Job: keep a gripper's fingers parallel as they open. Each link joins a pin in the palm to a pin in a finger. Both pins are 3 mm in diameter, 31.5 mm apart, and the link turns on both through about 60°.

Its layer is 3 mm thick. In some places a crank 7.4 mm wide lies parallel in the same layer, and the two centre lines come as close as 6.89 mm, when the jaws are squeezed shut and the cranks turn up to 5° further to take up the pivots' play; they must not touch.

The jaws' closing force pulls or pushes each link with up to 10 N. If a student holds one finger while the arm lifts, the link is also bent flatwise by up to 0.1 N m. Loose pivots make the fingers splay, so keep play small. Dry classrooms. Each gripper uses six, which makes 1,200 a year.

A flat bar with two eyes is quickest to cut by laser, from 3 mm acrylic, and 1,200 a year nest well on a sheet. The holes are cut small, then reamed to 3 mm in a jig, because a laser's tapered edge would add play at every pivot.

The crank leaves 6.89 − 3.7 = 3.19 mm on its side of the centre line. The eyes are 6.5 mm across, so they use 3.25 and keep 1.75 mm of material round each pin. That is 0.06 mm too much: at full squeeze an eye touches the crank. LINK_EYE must come down to 6, which leaves 3.19 − 3 = 0.19 mm clear and 1.5 mm of material on each side of the pin, together as wide as the neck.

The neck is 3 mm wide, with 1.5 mm radii where it meets the eyes. A pull of 10 N is only 10 / 9 = 1.1 MPa. Flatwise bending rules: 100 N mm on 3 x 3² / 6 = 4.5 mm³ is 22 MPa, about a third of what acrylic breaks at.

The part in OpenSCAD (millimetres):

```openscad
// Link.

$fn = 96;

SHEET = 3;          // extruded acrylic, bought to +-5% on its thickness
LINK_L = 31.5;
LINK_W = 3;
LINK_EYE = 6.5;
PIN_HOLE = 3;       // reamed H7 in every piece that a pin passes
FILLET = 1.5;

module at_eyes() {
    for (x = [0, LINK_L])
        translate([x, 0]) children();
}

module plan() {
    difference() {
        offset(r = -FILLET) offset(delta = FILLET)
            union() {
                translate([0, -LINK_W / 2]) square([LINK_L, LINK_W]);
                at_eyes() circle(d = LINK_EYE);
            }
        at_eyes() circle(d = PIN_HOLE);
    }
}

linear_extrude(height = SHEET) plan();
```
